This piece is the outer part of a model car's steering arm. It connects a ball on the tie bar to the wheel's knuckle, and is replaced alone when worn. Datum: the ball's centre, with the knuckle toward −y.

- The ball is brass, 6.4 mm across and 4.8 mm wide over its flats. It snaps in by hand and swivels ±45°.
- The tie bar, 10 mm wide, has its face 2.9 mm below the ball's centre and swings under the piece.
- The knuckle's end face is at y = −27.8. The piece must not press on it when the arm is set level.
- An M3 × 16 stud joins them, with 6.5 mm of it in the knuckle.
- The technician needs a grip for a spanner.
- Side force at the ball: up to 3.5 N.
- 6,000 a year.

A snap-in eye needs a material that stretches and recovers, so the link is moulded in PA6. The seat is 6.5 mm, for 0.1 mm of play. Its lips are 6.2 mm, so the ball must spread them by 0.2 mm. The eye is 10 mm across and 3 mm thick.

The shank is 5.8 mm round. Left full up to the eye, it would have no gap to the tie bar at full lock, so it is scooped down to the eye's thickness between 12.5 and 7.5 mm from the ball.

The link ends 27.6 mm from the ball's centre. That leaves 0.2 mm at the knuckle, so it can be turned back until the eye is level. The stud forms its thread in a tapering hole and stops on a step 9.3 mm deep, which sets its reach. A 1.8 mm core goes on to 17.5 mm and hollows the thick shank.

Spanner flats, 4.9 mm apart and 7 mm long, are at the foot, for a 5 mm spanner. Flats 5.2 mm apart would leave more nylon but fit no standard spanner: a 5 mm one wouldn't go on, and a 5.5 mm one would have 0.3 mm of play and could slip round the 5.8 mm shank. At 4.9 mm, 0.95 mm of nylon is left over the stud.

The model, in CadQuery:

```python
"""Ball link. The eye is at the origin; the shank runs to -Y."""

import math
import cadquery as cq

ARM = 37.5  # the knuckle's pivot to the ball
LEAD_IN = 0.3
DRAFT, LEAST_DRAFT = 1, 0.6
KNUCKLE_REACH = 9.7
STUD_PILOT = 2.75
EYE_D, EYE_T = 10, 3
SHANK_D = 5.8
FOOT_GAP = 0.2  # the link is turned back from the knuckle until its eye lies level, by half a turn at most
LINK_L = ARM - KNUCKLE_REACH - FOOT_GAP  # eye's centre to the foot, from which the arm's length is set
NECK_Y, SHOULDER_Y = 7.5, 12.5  # the eye narrows to the shank; the shank is fully round
FLATS_AF, FLATS_L = 4.9, 7  # for a 5 mm spanner
LINK_CORE_D, LINK_HOLE_L = 1.8, 17.5  # cores the shank out beyond the step on which the stud bottoms
SEAT_D, SEAT_MOUTH = 6.5, 6.2  # the ball snaps in past the lips and has 0.1 of play; a lip stretches 4.8% off the mould's ball pin
LIP_Z = math.sqrt(SEAT_D ** 2 - SEAT_MOUTH ** 2) / 2
STUD_L = 16
STUD_IN = 6.5
SIDES = (-1, 1)


def slope(length, angle=DRAFT):
    return length * math.tan(math.radians(angle))


def polar(radius, angle):
    return radius * math.cos(math.radians(angle)), radius * math.sin(math.radians(angle))


def pilot(diameter, depth):
    """A cored hole with its lead-in, from the foot up the shank."""
    return (
        cq.Workplane("XY", origin=(0, -LINK_L, 0))
        .polyline([(0, 0), (0, depth), (diameter / 2 - slope(depth, LEAST_DRAFT), depth),
                   (diameter / 2, LEAD_IN), (diameter / 2 + LEAD_IN, 0)])
        .close()
        .revolve(360, (0, 0, 0), (0, 1, 0))
    )


neck = (SHANK_D / 2, -NECK_Y)
tangent = polar(EYE_D / 2, math.degrees(math.atan2(neck[1], neck[0]) + math.acos(EYE_D / 2 / math.hypot(*neck))))

link = cq.Workplane("XZ", origin=(0, -NECK_Y, 0)).circle(SHANK_D / 2).extrude(LINK_L - NECK_Y)

for side in SIDES:  # the shank is scooped down to the eye's thickness
    scoop = (
        cq.Workplane("YZ")
        .polyline([(-NECK_Y, side * EYE_T / 2), (-NECK_Y, side * SHANK_D), (-SHOULDER_Y, side * (SHANK_D / 2 + 0.1))])
        .close()
        .extrude(SHANK_D, both=True)
    )
    link = link.cut(scoop)

# spanner flats, drafted from the parting
a, b = FLATS_AF / 2, FLATS_AF / 2 - slope(FLATS_AF / 2)
flats = (
    cq.Workplane("XZ", origin=(0, -(LINK_L - FLATS_L), 0))
    .circle(SHANK_D)
    .polyline([(a, 0), (b, a), (-b, a), (-a, 0), (-b, -a), (b, -a)])
    .close()
    .extrude(FLATS_L)
)
link = link.cut(flats)

eye = (
    cq.Workplane("XY")
    .moveTo(*tangent)
    .threePointArc((0, EYE_D / 2), (-tangent[0], tangent[1]))
    .lineTo(-neck[0], neck[1])
    .lineTo(*neck)
    .close()
    .extrude(EYE_T / 2, both=True)
)
link = link.union(eye).cut(cq.Workplane("XY").sphere(SEAT_D / 2))

for side in SIDES:  # the lips that hold the ball, with their lead-in
    lip = (
        cq.Workplane("XZ")
        .polyline([(0, side * LIP_Z), (SEAT_MOUTH / 2, side * LIP_Z),
                   (SEAT_MOUTH / 2 + 0.1, side * EYE_T / 2), (0, side * EYE_T / 2)])
        .close()
        .revolve(360, (0, 0, 0), (0, 1, 0))
    )
    link = link.cut(lip)

link = link.cut(pilot(STUD_PILOT, STUD_L - STUD_IN - FOOT_GAP)).cut(pilot(LINK_CORE_D, LINK_HOLE_L))

result = link
```
